- Holds the dust and water box in the rear of a floor robot; the owner's thumb frees it.
- Datum: the front wall of a recess in the box's top, and its floor. The recess is 24.8 mm wide, 8.7 mm deep and open at the rear.
- A 2.2 mm screw goes into the floor, 5.6 mm behind the front wall.
- The robot's shell passes 9 mm above the recess floor. It has a notch 18 mm wide and 1.6 mm deep, whose rear face is 13.75 mm behind the front wall. The shell is cut away for the thumb from 17 mm, 24 mm wide.
- The box slides in forward and must catch by itself. It has 0.4 mm of play to each side.
- Seals push the box rearward with about 6 N.
- A stop under the thumb, 3.9 mm above the recess floor, limits the stroke.
- Used daily for years, often wet. 100,000 a year.

Daily bending calls for a springy plastic that resists fatigue and doesn't rust: acetal, moulded in one piece without slides.

A leaf 1.4 mm thick and 23.6 mm wide runs back from a solid root. Its barb, 17 mm wide, rises 1.3 mm into the notch. The front of the barb slopes, so the box latches when pushed in; the rear face is nearly upright and holds. The thumb presses a raised pad about 19 mm from the root. Moving the barb by 1.3 mm strains the root by about 2% and takes some 10 N.

The root stands against the recess's front wall. The seals' push therefore runs along the leaf as compression, and the screw only keeps the latch down.

The screw's foot, 1.8 mm thick, lies under the leaf. A window above it lets the driver in and the mould open. It leaves two strips of about 6 mm, which do most of the bending. The pad is cored out underneath.

Above the leaf the pad narrows to 22 mm. At the leaf's width it would measure 23.4 mm where it stands in the shell's cut, which leaves less than 0.3 mm a side; when the box lies 0.4 mm to one side, the pad's square corner would catch on the shell and the box wouldn't latch. At 22 mm it has 0.9 mm a side, and still 0.6 mm at the cut's rounded front corners. Its core is 19 mm wide, which leaves side walls of 1.5 mm.

The corner under the leaf's root has a radius of 0.7 mm, and the window's corners have 1 mm. Sharp corners can double the strain there to about 4%, too much for acetal that bends daily. With these radii it rises by a factor of about 1.4 at most: 2% x 1.4 = 2.8%, which acetal bears in frequent use. The foot's corners are rounded too, so that it stays at least 0.3 mm inside the window's outline and the mould's halves can meet there.

CAD program (CadQuery, mm):

```python
"""Box latch. A leaf whose barb catches in the top shell; the thumb presses its end down. The gaskets' thrust runs along the leaf into the box.
The rear is +y and up is +z. The recess's front wall is at y = 136, its floor at z = 63.8."""

import cadquery as cq

DRAFT = 0.7
SIDES = 1, -1
CEILING = 72.8
LATCH_SCREW, LATCH_FLOOR, LATCH_ROOT, LATCH_Y, LATCH_CATCH = (0, 141.6, 65.6), 63.8, (137.8, 70.9), 149.75, 1.3


def slab(x0, x1, y0, y1, start, end, radius=0, draft=DRAFT):
    """The rectangle lies at start, and narrows by the draft toward end."""
    sketch = cq.Sketch().rect(x1 - x0, y1 - y0)
    if radius:
        sketch = sketch.vertices().fillet(radius).reset()
    return (
        cq.Workplane("XY", origin=((x0 + x1) / 2, (y0 + y1) / 2, start))
        .placeSketch(sketch)
        .extrude(end - start, taper=draft)
    )


(root, middle), tab_end = LATCH_ROOT, LATCH_SCREW[1] + 3.2
under, over, tip = middle - 0.7, middle + 0.7, CEILING + LATCH_CATCH
side = [(136.1, LATCH_FLOOR), (root - 0.25, LATCH_FLOOR), (root + 0.2, under), (160.5, under), (160.4, 75.4), (154.2, 75.4), (154, over),
        (LATCH_Y + 0.05, over), (LATCH_Y - 0.2, tip), (LATCH_Y - 1, tip), (LATCH_Y - 4.2, over), (136.2, over)]

# The corner under the leaf's root is rounded, as the leaf bends there daily
part = (
    cq.Workplane("YZ")
    .polyline(side)
    .close()
    .extrude(12, both=True)
    .edges(cq.selectors.NearestToPointSelector((0, root + 0.2, under)))
    .fillet(0.7)
    .edges(cq.selectors.NearestToPointSelector((0, 160.4, 75.4)))
    .fillet(1)
)
part = part.intersect(slab(-11.8, 11.8, -200, 200, LATCH_FLOOR, 76))

part = part.union(slab(-5, 5, root - 1, tab_end, LATCH_SCREW[2], LATCH_FLOOR, 0.6))  # the screw's foot, clear of the window's outline
part = part.cut(slab(-5.6, 5.6, root - 0.4, tab_end + 0.4, over, LATCH_SCREW[2], 1))

for way in SIDES:
    part = part.cut(slab(*sorted((way * 8.5, way * 13)), 144, 152, tip, over, draft=0))
    # the pad clears the shell's cut wherever the box's play puts it
    part = part.cut(slab(*sorted((way * 11, way * 13)), 153, 162, 76, over))

part = part.cut(slab(-9.5, 9.5, 155.6, 159, under, 74))
part = part.cut(
    cq.Workplane("XY", origin=(LATCH_SCREW[0], LATCH_SCREW[1], LATCH_FLOOR))
    .circle(1.2)
    .extrude(LATCH_SCREW[2] - LATCH_FLOOR)
)

result = part
```
